A surgical robot's cart needs a column that carries its arm. It stands upright on a 20 mm steel floor plate, whose top face is the datum. Straight above its foot, 781 mm up, lies the centre of the underside of the arm's steel mounting plate, which leans 30° forward. A 6 mm steel shelf joins the column between 344 and 350 mm, and near 710 mm the column passes a 137 mm opening in a sloping frame, which it must not touch. Arm and tool weigh about 550 N and can put 400 N m into the mounting plate from any side. Small tilts matter, because the tool works up to a metre away. We build 50 carts a year, for indoor use.

The load can come from any side as the arm turns, so a round tube suits it: equally stiff all round, and a stock size. I take 127 × 6 mm in S235, which welds to its steel neighbours and passes the frame's opening with just under 2 mm to spare at the closest point.

Strength is no issue. The section modulus is 65,900 mm³, so 400 N m gives 6 MPa. Stiffness decides. Over the 431 mm above the shelf, the top tilts by 400,000 × 431 / (210,000 × 4.18 × 10⁶) = 0.0002 rad, or 0.2 mm at a metre. A slimmer tube would lose stiffness with nearly the cube of its diameter.

The foot is sawn square and the top at 30°, so the mounting plate lies on the whole cut edge and the saw sets the arm's lean. There are no holes or other features; shelf, floor and plate are welded round the outside.

The part in CadQuery (millimetres):

```python
"""Pedestal."""

import math
import cadquery as cq

ARM_TILT = 30  # the arm leans toward the cart's front
RING_AT = (-119, 74, 1134)  # middle of the seam between base and shoulder
BASE_HEIGHT = 185
FLOOR_Z = 155
FLOOR_THICK = 20
DECK_Z = FLOOR_Z + FLOOR_THICK
ARM_PLATE_THICK = 20
PEDESTAL_D = 127
PEDESTAL_WALL = 6

tilt = math.radians(ARM_TILT)
# height of the arm plate's underside above the deck, on the pedestal's axis
plate_z = RING_AT[2] - (BASE_HEIGHT + ARM_PLATE_THICK) * math.cos(tilt) - DECK_Z
arm_plate = cq.Plane(
    origin=(0, 0, plate_z),
    xDir=(1, 0, 0),
    normal=(0, -math.sin(tilt), math.cos(tilt)),
)

above_plate = cq.Workplane(arm_plate).rect(400, 400).extrude(400)

result = (
    cq.Workplane("XY")
    .circle(PEDESTAL_D / 2)
    .circle(PEDESTAL_D / 2 - PEDESTAL_WALL)
    .extrude(900)
    .cut(above_plate)
)
```
